- Upright member of the welded frame that stiffens a cabinet door, 996 × 1930, made of 1.52 sheet.
- Datum: the stile's middle, on the door skin's inner face.
- Three cross rails, 35 wide and 20 deep, butt against its inner side at z −853, 93 and 853.
- The skin carries M5 × 10 weld studs on the stile's centreline at z ±270 and ±810, with flanges 6.5 across. Their nuts have 11.8 flanges and are tightened from inside the cabinet.
- A cable bracket takes two 5.5 tapping screws, 25 apart about z −110 and 12 from the skin, on the inner side.
- Load: 100 N on the open door's edge, while a stay holds the door at its foot only. This twists the door.
- Room sideways: 31 inward to a duct, 26 outward to the cabinet's opening.
- 600 a year.

Twist decides the section. A closed tube 35 × 20 × 2 has a torsion constant of 4 × 594² × 2 / 102 = 27,700 mm⁴. The same tube slit open would have 102 × 2³ / 3 = 272 mm⁴, a hundredth of it. Tube is also bought ready, so the stile is only sawn, drilled in a jig, welded to the rails and powder coated.

- **Length:** 1741, level with the outer edges of the top and bottom rails.
- **Studs:** holes of 8.5 in the wall on the skin pass the studs' flanges with 1 each way, less the paint, so that the tube lies flat. Opposite each, a hole of 16 lets in the nut and its socket; the nut then clamps the near wall and doesn't crush the tube. Holes of 7 would leave the flanges only 0.25 each way, less the paint, and a frame welded from five tubes doesn't hold that over 1620. A flange that misses its hole props the tube off the skin. The nut's flange still covers a hole of 8.5, as 4.25 + 1 = 5.25 is less than its radius of 5.9. The rails' designer is asked to open their stud holes to 8.5 too, since they go onto the skin in the same frame.
- **Bracket:** pilots of 4.4 for its screws are repeated above the middle and go through both sides. A stile can therefore be welded in at left or right, either way up.

The part in build123d (millimetres):

```python
"""Door stile, lying along x: the brief's z is x here. The skin's inner face is z = 0, and the tube's depth runs down from it."""

import math
from functools import cache
from build123d import *

SIDES = (-1, 1)
TAPPING_PILOT = 4.4
FRAME_STUD_CLEAR = 8.5  # passes a stud's flange of 6.5 with 1 each way, as the frame is drilled before it is welded


def row(count, pitch, middle=0):
    return [middle + (k - (count - 1) / 2) * pitch for k in range(count)]


def along_x(places):
    return [(x, 0) for x in places]


GRID_PITCH = 25
STIFFENER_W = 35
STIFFENER_H = 20
DOOR_RAIL_Z = (294, 1240, 2000)
STILE_L = DOOR_RAIL_Z[-1] - DOOR_RAIL_Z[0] + STIFFENER_W
STIFFENER_T, STIFFENER_R, NUT_ACCESS = 2, 3, 16  # tube 35 x 20 x 2, EN 10305-5; the hole that passes a stud's nut and its socket
STILE_STUDS, STILE_HOLE_IN, STILE_BRACKET = row(4, 540), 12, 110
STILE_HOLES = [z for i in SIDES for z in row(2, GRID_PITCH, i * STILE_BRACKET)]  # they take the loom's bracket, whichever way round a stile is welded in


def prism(sketch, start, end, plane=Plane.XY, mode=Mode.ADD, taper=0):
    """Extrudes a sketch along the plane's normal, from start to end."""
    extrude(plane.offset(start) * sketch, abs(end - start), dir=plane.z_dir * math.copysign(1, end - start), taper=taper, mode=mode)


def pads(width, height, start, end, at=((0, 0),), radius=0, plane=Plane.XY, mode=Mode.ADD):
    with BuildSketch() as s:
        with Locations(*at):
            if radius:
                RectangleRounded(width, height, radius)
            else:
                Rectangle(width, height)
    prism(s.sketch, start, end, plane, mode)


def pockets(*sizes, **words):
    pads(*sizes, **words, mode=Mode.SUBTRACT)


def bosses(d, start, end, at=((0, 0),), plane=Plane.XY, mode=Mode.ADD):
    with BuildSketch() as s:
        with Locations(*at):
            Circle(d / 2)
    prism(s.sketch, start, end, plane, mode)


def holes(*sizes, **words):
    bosses(*sizes, **words, mode=Mode.SUBTRACT)


def stiffener(length):
    """A closed tube along x, from z = 0 down, which keeps the door from twisting."""
    middle = [(0, -STIFFENER_H / 2)]
    pads(STIFFENER_W, STIFFENER_H, -length / 2, length / 2, middle, STIFFENER_R, Plane.YZ)
    pockets(STIFFENER_W - 2 * STIFFENER_T, STIFFENER_H - 2 * STIFFENER_T, -length / 2, length / 2, middle, STIFFENER_R - STIFFENER_T, Plane.YZ)


@cache
def make_door_stile():  # stiles and rails are welded into a frame, which goes onto the door's studs
    with BuildPart() as p:
        stiffener(STILE_L)
        holes(FRAME_STUD_CLEAR, -STIFFENER_T, 0, along_x(STILE_STUDS))
        holes(NUT_ACCESS, -STIFFENER_H, STIFFENER_T - STIFFENER_H, along_x(STILE_STUDS))
        holes(TAPPING_PILOT, -STIFFENER_W / 2, STIFFENER_W / 2, [(x, -STILE_HOLE_IN) for x in STILE_HOLES], Plane.XZ)
    return p.part


result = make_door_stile()
```
